- Joins an actuator's lead screw to its output rod and limits the stroke to 63.5 mm. It slides with them and does not turn.
- Datum: the front face of a fixed steel washer, forward positive.
- Drawn in, the collar stops on that washer, whose bore is 7.5 mm. Run out, it stops on a plastic guide whose rear face is at 65.0, with an opening of about 7.5 mm.
- Bores round it: 9.5 mm behind the washer, 14 mm ahead of it, 12 mm near the guide.
- The drive nut's front end lies at -13.5.
- Lead screw: M4 stud 6 mm long, shoulder 6.35 mm. Rod: M4 stud 7.5 mm long, with a shoulder about 5.4 mm across.
- Thrust 337 N both ways; torque 0.3 N m.
- 10,000 a year, greased, indoors.

The stop faces are 65.0 mm apart and the travel is 63.5 mm, so the flange between them is 1.5 mm thick.

At 10 mm across it clears the 12 mm bore and overlaps the washer by 1.25 mm all round: 337 N over 34 mm² is 10 MPa. Where the flange meets the sleeve the shear is 337/(π × 6.5 × 1.5) = 11 MPa.

The two studs need 13.5 mm together. A sleeve 6.5 mm in diameter and 12.5 long makes the whole collar 14 mm, so the studs do not meet and both shoulders seat on its ends. The sleeve passes the washer with 0.5 mm of clearance and stays 1 mm short of the nut.

One M4 thread runs right through, which keeps screw and rod in line. The collar is turned from 303, with sleeve, stop face and thread cut in one chucking. Thread locker holds both studs against the torque.

The model, in build123d:

```python
"""Stop collar. Tapped M4 right through: it joins screw and rod, whose shoulders seat on its ends; its flange ends the stroke."""

from build123d import *

LEAD_IN, EDGE = 0.3, 0.2
COLLAR_D, COLLAR_T, SLEEVE_D, SLEEVE = 10, 1.5, 6.5, 12.5
TIP_D = 4


def half_section(*points):
    """A face through (radius, z) points, to be revolved about Z."""
    with BuildSketch(Plane.XZ) as section:
        Polygon(*points, align=None)
    return section.sketch


def collar_profile():
    """(radius, z) along the outside of the stop collar; z = 0 is the flange's rear face."""
    sleeve, flange = SLEEVE_D / 2, COLLAR_D / 2
    return [(sleeve - LEAD_IN, -SLEEVE), (sleeve, LEAD_IN - SLEEVE), (sleeve, 0), (flange, 0), (flange, COLLAR_T - EDGE), (flange - EDGE, COLLAR_T)]


tap, sink = TIP_D / 2, LEAD_IN / 2
with BuildPart() as collar:
    revolve(half_section(*collar_profile(), (tap + sink, COLLAR_T), (tap, COLLAR_T - sink), (tap, sink - SLEEVE), (tap + sink, -SLEEVE)), Axis.Z)

result = collar.part
```
